A compact air cylinder moves the slide of a screw escapement, and this part fixes it to the end of the slide's steel body and stops the slide's outward stroke flush with that end. From the top corner of the body's straight side (x across, z up), the cylinder's axis is at (20.5, -7.5), its 27.5 square front has four M4 threads on a 16 square and a 6 mm rod, and it must stand 8 off the body, so that its 20 stroke has 1 to spare at each end of the slide's 18; the body has M4 threads at (5, -28) and (36, -28). A sole plate lies below at z -33, and a cover's end, from x -6 to 18 and up to z 8, is placed by butting against the part. The cylinder pushes with 68 N and pulls with 51 N, some 24,000 cycles a day in dry air; 200 a year.

Cylinder and body are screwed to opposite faces of one plate, so the two sets of screws must keep out of each other's way. The cylinder's four M4 screws are countersunk from the body's side, where nothing may stand proud. The two that hold the plate come from the cylinder's side, and their heads pass 3 below its housing.

The plate is 8 thick, which sets the cylinder's distance and gives every 16 mm screw 8 of thread.

When the cylinder pushes, it pulls the plate's upper part off the body: 68 x 20.5 = 1,394 N mm at the screws. Through the two holes there the section modulus is 395 mm³, so the stress is 3.5 MPa. When it pulls, the slide's end presses with 51 N on more than 50 mm², at most about 1 MPa. Aluminium 6061 takes both, laser-cut and drilled.

An 8 mm bore clears the rod by 1 all round. The top is at z 11, above the cover's end. It also has two small M3 threads.

The model, in CadQuery:

```python
"""Cylinder plate."""

import cadquery as cq

PITCH = {3: 0.5, 4: 0.7, 5: 0.8, 6: 1, 8: 1.25, 10: 1.5, 12: 1.75}
CLEAR = {3: 3.4, 4: 4.5, 5: 5.5, 6: 6.6, 8: 9, 10: 11, 12: 13.5}
SUNK_HEAD = 2.24  # ISO 10642: head over thread diameter
BODY_H = 33
BODY_Y = (-40, 50)
END_T = 8
CYLINDER_HOLES = 16
PISTON_ROD = 6
RAM_X, RAM_Z = 20.5, -7.5
HEAD_PLATE_X, HEAD_PLATE_TOP = (-3, 43), 11
HEAD_PLATE_SCREWS = [(x, -28) for x in (5, 36)]
TAG_SCREW, TAG_THREAD = ((x, BODY_Y[1] + END_T / 2) for x in (7, RAM_X))


def tap_drill(d):
    return round(d - PITCH[d] + 0.01, 1)


def tap(body, plane, points, d, screw_length):
    """A blind thread for a screw of that length, with the tap drill running on under it."""
    return (
        body.copyWorkplane(plane)
        .pushPoints(points)
        .hole(d, screw_length + 1.5 * PITCH[d])
        .copyWorkplane(plane)
        .pushPoints(points)
        .hole(tap_drill(d), screw_length + 3.5 * PITCH[d])
    )


front = cq.Workplane("XZ", origin=(0, BODY_Y[1], 0))
ram = cq.Workplane("XZ", origin=(RAM_X, BODY_Y[1], RAM_Z))
top = cq.Workplane("XY", origin=(0, 0, HEAD_PLATE_TOP))

plate = (
    cq.Workplane("XY", origin=(HEAD_PLATE_X[0], BODY_Y[1], -BODY_H))
    .box(HEAD_PLATE_X[1] - HEAD_PLATE_X[0], END_T, HEAD_PLATE_TOP + BODY_H, centered=False)
    .copyWorkplane(ram)
    .hole(PISTON_ROD + 2)
    .copyWorkplane(ram)
    .rarray(CYLINDER_HOLES, CYLINDER_HOLES, 2, 2)
    .cskHole(CLEAR[4], SUNK_HEAD * 4, 90)
    .copyWorkplane(front)
    .pushPoints(HEAD_PLATE_SCREWS)
    .hole(CLEAR[4])
)
plate = tap(plate, top, [TAG_SCREW, TAG_THREAD], 3, 5)

result = plate
```
